- Meters the puff of air that frees a parcel from a suction cup, and carries it across the seam between two housings.
- Datum: the seam, on the passage's axis.
- Both housings have a 5 mm bore, 4.3 deep from the seam. Beyond it the passages narrow to 4.4 on the supply side and 3.2 on the other.
- Seals: two O-rings 3.5 x 1, one on each side of the seam.
- Flow wanted: 90 to 120 l/min with 5.2 bar before it and open air beyond.
- Filtered air, up to 6 bar, in short pulses.
- It should not matter which way round the fitter inserts it.
- 5,000 a year.

The bore does the metering. Choked air at 5.2 bar passes 73 l/min per mm², so 1.5 mm gives 1.77 × 73 × 0.8 = 103 l/min, near the middle of the range. A turned brass bore repeats that better than a long moulded passage.

Outside it is a plain sleeve, 4.8 mm in diameter and 8 mm long. That leaves 0.3 mm free at each end, so the housings can close. Both passages behind it are narrower than the sleeve, and it stays trapped without any fastening.

Each half has a groove 1.4 mm wide with a 3.4 mm root, which squeezes the 1 mm cord to 0.8 mm. The wall under the grooves is still 0.95 mm. Both halves are alike and both ends are chamfered, so it goes in either way round.

The model, in CadQuery:

```python
"""Blow-off jet."""

import cadquery as cq

SEAT_PLAY = 0.2
SQUEEZE = 0.8  # what is left of an O-ring's cord
FINE_CORD = 1
FINE_GROOVE_W = 1.4
JET_SEAT_D, JET_HALF, JET_BORE, JET_RING_Z = 5, 4, 1.5, 2.3


def groove(d, bore, start, cord, width):
    """Corners of an O-ring groove in a shaft of diameter d that seals in a bore."""
    root = bore / 2 - SQUEEZE * cord
    return [(d / 2, start), (root, start), (root, start + width), (d / 2, start + width)]


JET_D = JET_SEAT_D - SEAT_PLAY
JET_OUT = [(JET_D / 2 - 0.3, -JET_HALF), (JET_D / 2, 0.3 - JET_HALF), *groove(JET_D, JET_SEAT_D, -JET_RING_Z - FINE_GROOVE_W / 2, FINE_CORD, FINE_GROOVE_W),
           *groove(JET_D, JET_SEAT_D, JET_RING_Z - FINE_GROOVE_W / 2, FINE_CORD, FINE_GROOVE_W), (JET_D / 2, JET_HALF - 0.3), (JET_D / 2 - 0.3, JET_HALF)]
JET_IN = [(JET_BORE / 2, -JET_HALF), (JET_BORE / 2, JET_HALF)]
points = JET_OUT + JET_IN[::-1]

result = cq.Workplane("XZ").polyline(points).close().revolve(360, (0, 0), (0, 1))
```
